Everything in a 100 mm, 315 g camera ball hangs on this part. Origin at the ball's centre, front −y, z up. Shell inside: radius 46 mm at mid-height.

Below:
- wheels, 36 mm, at x ±22.5, axle z −28.5
- drive frame, top z −16, screw holes (7, 4.5), (−7, −4.5), locating holes 3.4 mm at (−7, 5), (7, −5)
- gear cover, z −28.5, holes (±6, ±30)
- two steel bars, tops z −27.5, to be held down
- lower shell seats, z −25.6, at (±33, 7), (±16, 33)
- floor sensors, 4 × 6.4 mm, faces z −29, at (±24.3, 27.5), shielded from shell light
- 5.8 mm square switch at (0, 37)
- leads up to the main board, with plugs of 1 mm pitch: two motors (6-way), charging coil (2-way), floor sensors (3-way)

Above:
- cell 52 × 34 × 10 mm
- main board, z 5, holes (±33, ±11)
- upper shell bosses, z 20, at (±30, 22), (±20, −32)
- 4 mm laser, 10 mm long, level, nose at y −43.5, z −0.75; receiver 12 × 4.5 × 5 mm, its middle at y 41, z 0
- camera mount's wings, out to x ±18, which pass on knocks; their backs lie 42.3 mm from the ball's centre, square to an axis that points 31° above the front

Keep hair out of the gears. 20,000 a year.

The parts fall into two groups, wheels and gears below, cell and electronics above, so I put a deck between them: 1.5 mm thick, 88.6 mm across, its underside at z −9.5. It is moulded in PC-ABS, which is tough enough for knocks and holds thread-forming screws.

Under the deck a box with walls 1 to 1.5 mm thick closes round the gears, and separate wells round the wheels keep hair away from it. Posts and ribs reach down to the steel bars and clamp them. One post on each side also locates the drive frame, so its screws only hold.

The floor sensors sit in dark hoods that reach through the shell, which keeps its stray light out. On top, low walls cradle the cell, four posts carry the board, and four hollow columns take screws from below up to the upper shell. Two buttresses stand behind the camera mount's wings. Slots in the deck let plugs through. Loaded inside corners are rounded by 0.4 to 0.8 mm.

The model, in build123d:

```python
"""Chassis. A deck with the gearbox and the wheel wells under it, and the cell's cradle and the main board's posts on it."""

import math
from build123d import *

def sin(degrees):
    return math.sin(math.radians(degrees))


def cos(degrees):
    return math.cos(math.radians(degrees))


def tan(degrees):
    return math.tan(math.radians(degrees))


def four(x, y):
    return [(x, y), (-x, y), (-x, -y), (x, -y)]


def pair(x, y):
    return [(x, y), (-x, y)]


DRAFT = 0.6
PILOT, CLEAR, BOSS, HEAD_ROOM = 1.7, 2.4, 4.4, 4.8  # for 2.2 mm thread-forming screws
PILOT_DEPTH = 6.5
UPRIGHT_R, CORNER_R, ROOT_R = 0.8, 0.7, 0.4  # inside corners: between walls, between wall and floor, and at the roots of thin ribs
MESH_PLAY = 0.1  # on each centre distance, so that moulded gears keep their backlash
BALL_R = 50
EYE_ANGLE = 31
EYE_BACK = 43.6
WING_X = 18
WHEEL_D = 36
AXLE_Z = -28.5
AXLE_L = 50
DRIVE_MODULE = 0.5
DRIVE_TEETH = 35
DRIVE_ANGLE = 22
DRIVE_CENTRES = DRIVE_MODULE * DRIVE_TEETH + MESH_PLAY
MOTOR_Y = DRIVE_CENTRES * cos(DRIVE_ANGLE)
FRAME_Z = -16
FRAME_SCREW = (7, 4.5)
FRAME_POST = (-7, 5)
FRAME_POST_D = 3
HUB_D = 6
CHASSIS_Z, CHASSIS_T, CHASSIS_R = -9.5, 1.5, 44.3
GEARBOX = (19.9, 27.5)
GEARBOX_WALL = 1
EAR_T = 1.4
COVER_SCREWS, UPPER_SCREWS, UPPER_SEAT, LOWER_SCREWS, LOWER_SEAT = four(6, 30), pair(30, 22) + pair(20, -32), 20, pair(33, 7) + pair(16, 33), -25.6
BALLAST = (25, 20.5, 10)
BALLAST_Z = -37.5
EDGE_SENSORS, EDGE_SENSOR, EDGE_SENSOR_Z, EDGE_HOOD = pair(24.3, 27.5), (4, 6.4, 4.5), -29, (6.2, 8.6)  # behind the tyres
CELL = (52, 34, 10)
MAIN_BOARD_Z = 5
MAIN_HOLES = four(33, 11)
SWITCH_Y = 37
SWITCH_SIDE = 5.8
NOTCH_Z = -1.5  # the floor of the notches in the lower shell; the upper shell roofs them at the equator
LASER_D, LASER_L, LASER_NOSE = 4, 10, (0, -43.5, NOTCH_Z / 2)  # level in the ball and in the middle of its notch: the ball runs leaning 10 degrees forward, which puts the dot 220 mm ahead
HOMING = (12, 4.5, 5)
HOMING_Y = 41
MOTOR_LEAD_SLOT, COIL_LEAD_Y = (-12.6, 23.5), 29.8
N20_W = 12
CUT = Mode.SUBTRACT
EYE_PLANE = Plane((0, 0, 0), x_dir=(1, 0, 0), z_dir=(0, -cos(EYE_ANGLE), sin(EYE_ANGLE)))
LASER_PLANE = Plane(LASER_NOSE, x_dir=(1, 0, 0), z_dir=(0, -1, 0))


def post(d, root, tip, x=0, y=0, draft=DRAFT):
    """A round boss, or the pin that forms a hole."""
    at, high = Plane((x, y, root), x_dir=(1, 0, 0), z_dir=(0, 0, tip - root)), abs(tip - root)
    return Solid.make_cone(d / 2 + high * tan(draft), d / 2, high, at) if draft else Solid.make_cylinder(d / 2, high, at)


def rib(x0, x1, y0, y1, root, tip, r=0, draft=DRAFT):
    """A rib or block with corners of radius r, or the steel that forms a pocket."""
    more = abs(tip - root) * tan(draft)
    if not r:
        foot = Face.make_rect(x1 - x0 + 2 * more, y1 - y0 + 2 * more, Plane(((x0 + x1) / 2, (y0 + y1) / 2, root), x_dir=(1, 0, 0), z_dir=(0, 0, tip - root)))
        return Solid.extrude_taper(foot, Vector(0, 0, tip - root), draft)

    def plan(z, radius):
        centres = (x1 - r, y1 - r), (x0 + r, y1 - r), (x0 + r, y0 + r), (x1 - r, y0 + r)
        arcs = [[Vector(x + radius * cos(90 * k + a), y + radius * sin(90 * k + a), z) for a in (0, 45, 90)] for k, (x, y) in enumerate(centres)]
        return Wire([edge for k, arc in enumerate(arcs) for edge in (Edge.make_line(arcs[k - 1][2], arc[0]), Edge.make_three_point_arc(*arc))])
    return Solid.make_loft([plan(root, r + more), plan(tip, r)], ruled=True)


def block(x0, x1, y0, y1, z0, z1):
    return Solid.make_box(x1 - x0, y1 - y0, z1 - z0, Plane((x0, y0, z0)))


def inside_corners(part):
    """Its sharp inside edges."""
    sides = {}
    for face in part.faces():
        for edge in face.edges():
            sides.setdefault(edge, []).append(face)
    return ShapeList(edge for edge, faces in sides.items()
                     if len(faces) == 2 and faces[1].normal_at(edge @ 0.5).cross(faces[0].normal_at(edge @ 0.5)).dot(edge % 0.5) > 0.5)


def roots(part, z):
    """The inside corners along which walls, ribs and posts stand on the level face at z."""
    return inside_corners(part).filter_by(lambda edge: all(abs((edge @ at).Z - z) < 0.01 for at in (0, 0.5, 1)))


def uprights(part):
    """The inside corners that run along the draw."""
    return inside_corners(part).filter_by(lambda edge: abs((edge % 0.5).Z) > 0.99)


def globe(r):
    return Solid.make_sphere(r).rotate(Axis.Z, 90)


def screw_well(x, y, mouth, seat):
    """Room for a screw and its driver from below, and a cup above it that centres the boss."""
    return [post(HEAD_ROOM, mouth, seat - EAR_T, x, y), post(CLEAR, seat - EAR_T, seat, x, y, 0), post(BOSS + 0.2, seat + 1, seat, x, y)]


def around(x, y, size, play=0.0):
    """The sides of a rectangle of that size about x, y, as rib takes them."""
    return x - size[0] / 2 - play, x + size[0] / 2 + play, y - size[1] / 2 - play, y + size[1] / 2 + play


def along_axle(d, x0, x1, y=0.0, z=AXLE_Z):
    return post(d, x0, x1, y, z, 0).moved(Plane.YZ.location)


def both_drives(*features):
    """Features of the right drive, and the same turned by 180 degrees for the left."""
    return [*features, *[feature.mirror(Plane.XZ).mirror(Plane.YZ) for feature in features]]


top, (half_x, half_y), switch, ballast_top = CHASSIS_Z + CHASSIS_T, GEARBOX, SWITCH_SIDE / 2 + 0.03, BALLAST_Z + BALLAST[2]
well_x, well_y = AXLE_L / 2 + 0.25, WHEEL_D / 2 + 1.2
well = (rib(half_x - 0.5, well_x + 1, -well_y - 1, well_y + 1, CHASSIS_Z, -42) - rib(half_x - 2, well_x - 0.2, 0.3 - well_y, well_y - 0.3, -42, CHASSIS_Z)
        - rib(0, half_x + 0.3, -30, 30, -43, AXLE_Z)) & post(55, 0, -38, draft=47).rotate(Axis.Z, 90)  # cut back to follow the shell
clamps = [post(FRAME_POST_D, CHASSIS_Z, ballast_top, *FRAME_POST)]  # they hold the ballast down; the post also locates the motor frame
clamps += [rib(x - 0.6, x + 0.6, MOTOR_Y + N20_W / 2 + 0.8, half_y - 0.8, CHASSIS_Z, ballast_top) for x, _ in pair(5, 0)]
laser_saddles = [rib(-3.3, 3.3, p.Y - 0.6, p.Y + 0.6, top, p.Z - 0.5) - post(LASER_D + 0.05, 1, -LASER_L - 1, draft=0).moved(LASER_PLANE.location)
                 for p in (LASER_PLANE.from_local_coords((0, 0, -back)) for back in (2.5, 7.5))]
homing_saddles = [rib(*around(0, HOMING_Y + y, (HOMING[0] + 2.4, 1.1)), top, 0) - block(*around(0, HOMING_Y, HOMING, 0.05), -HOMING[2] / 2, 1) for y in (-1, 1.5)]
behind_eye = block(-30, 30, -30, 30, EYE_BACK - 1.3, 60).moved(EYE_PLANE.location)
buttresses = [rib(x - 0.8, x + 0.8, -39.4, -33, top, UPPER_SEAT + 0.8) - behind_eye for x, _ in pair(WING_X - 1.1, 0)]  # take blows on the eye
cell_x, cell_y = CELL[0] / 2 + 0.6, CELL[1] / 2 + 0.6
hanging = [(x, y, AXLE_Z) for x, y in COVER_SCREWS] + [(x, y, LOWER_SEAT) for x, y in LOWER_SCREWS]
deck = post(2 * CHASSIS_R, CHASSIS_Z, top, draft=0)
with BuildPart() as sensor_seats:
    add(deck)
    add([rib(*around(x, y, EDGE_HOOD), CHASSIS_Z, -40, r=1) & globe(BALL_R - 0.2) for x, y in EDGE_SENSORS])  # dark hoods, which reach through the white shell
    add(rib(-switch - 1.2, switch + 1.2, SWITCH_Y - switch - 1.2, SWITCH_Y + switch + 1.2, CHASSIS_Z, CHASSIS_Z - 3, r=1))  # seat of the power switch
    fillet(roots(sensor_seats.part, CHASSIS_Z), CORNER_R)
with BuildPart() as chassis:
    add(rib(-half_x, half_x, -half_y, half_y, CHASSIS_Z, AXLE_Z, r=1.5))
    add([rib(*around(x, 0, (BOSS, 2 * y + BOSS)), CHASSIS_Z, AXLE_Z, r=2) for x, y in COVER_SCREWS[:2]])  # bosses for the gear cover, joined to the gearbox
    add(rib(GEARBOX_WALL + 0.15 - half_x, half_x - GEARBOX_WALL - 0.15, 1.35 - half_y, half_y - 1.35, AXLE_Z, CHASSIS_Z, r=UPRIGHT_R), mode=CUT)
    add(along_axle(HUB_D + 0.6, -30, 30), mode=CUT)
    add(deck)
    add(both_drives(well, *clamps, post(BOSS, CHASSIS_Z, FRAME_Z, *FRAME_SCREW)))
    add([post(BOSS, CHASSIS_Z, LOWER_SEAT, x, y) for x, y in LOWER_SCREWS])  # bosses for the lower shell
    fillet(uprights(chassis.part).filter_by_position(Axis.Y, -well_y, well_y), UPRIGHT_R)  # in the wheel wells
    fillet(uprights(chassis.part), UPRIGHT_R)
    add([post(BOSS, top, MAIN_BOARD_Z, x, y) for x, y in MAIN_HOLES])  # posts for the main board
    add([post(HEAD_ROOM + 2.2, top, UPPER_SEAT + 0.8, x, y) for x, y in UPPER_SCREWS] + buttresses)  # screw wells up to the upper shell
    fillet(roots(chassis.part, CHASSIS_Z) + roots(chassis.part, top), CORNER_R)
    add(both_drives(rib(-8, 8, cell_y, cell_y + 1, top, top + 5), *[rib(cell_x, cell_x + 1, y - 3, y + 3, top, top + 5) for y in (-9, 9)]))  # the cell's cradle
    add(laser_saddles + homing_saddles)
    fillet(roots(chassis.part, top), ROOT_R)
    add(sensor_seats.part)
    add(both_drives(post(PILOT - 0.1, FRAME_Z, FRAME_Z + PILOT_DEPTH, *FRAME_SCREW)), mode=CUT)
    add([post(PILOT - 0.1, tip, tip + PILOT_DEPTH, x, y) for x, y, tip in hanging], mode=CUT)
    add([post(2, top + CORNER_R, tip + PILOT_DEPTH + 1.2, x, y) for x, y, tip in hanging], mode=CUT)  # cored from above
    for x, y in EDGE_SENSORS:  # each sensor sits against a shoulder in its hood, and its plug passes up the middle
        add([rib(*around(x, y, EDGE_SENSOR, 0.12), -41, EDGE_SENSOR_Z + EDGE_SENSOR[2], r=ROOT_R), rib(*around(x, y, (3, 5)), EDGE_SENSOR_Z, top, r=ROOT_R)], mode=CUT)
    add([block(-switch, switch, SWITCH_Y - switch, SWITCH_Y + switch, CHASSIS_Z - 3, CHASSIS_Z), post(4.4, top + ROOT_R, CHASSIS_Z, 0, SWITCH_Y)], mode=CUT)
    add([post(PILOT - 0.15, MAIN_BOARD_Z, top + 1.5, x, y) for x, y in MAIN_HOLES], mode=CUT)
    add([hole for x, y in UPPER_SCREWS for hole in screw_well(x, y, CHASSIS_Z - CORNER_R, UPPER_SEAT)], mode=CUT)
    add(both_drives(rib(*around(*MOTOR_LEAD_SLOT, (8.4, 3.4)), top, CHASSIS_Z, r=0.6)), mode=CUT)  # slots that pass the plugs of motors and coil
    add(rib(*around(0, COIL_LEAD_Y, (4.4, 3.2)), top, CHASSIS_Z - CORNER_R, r=0.6), mode=CUT)

result = chassis.part
```
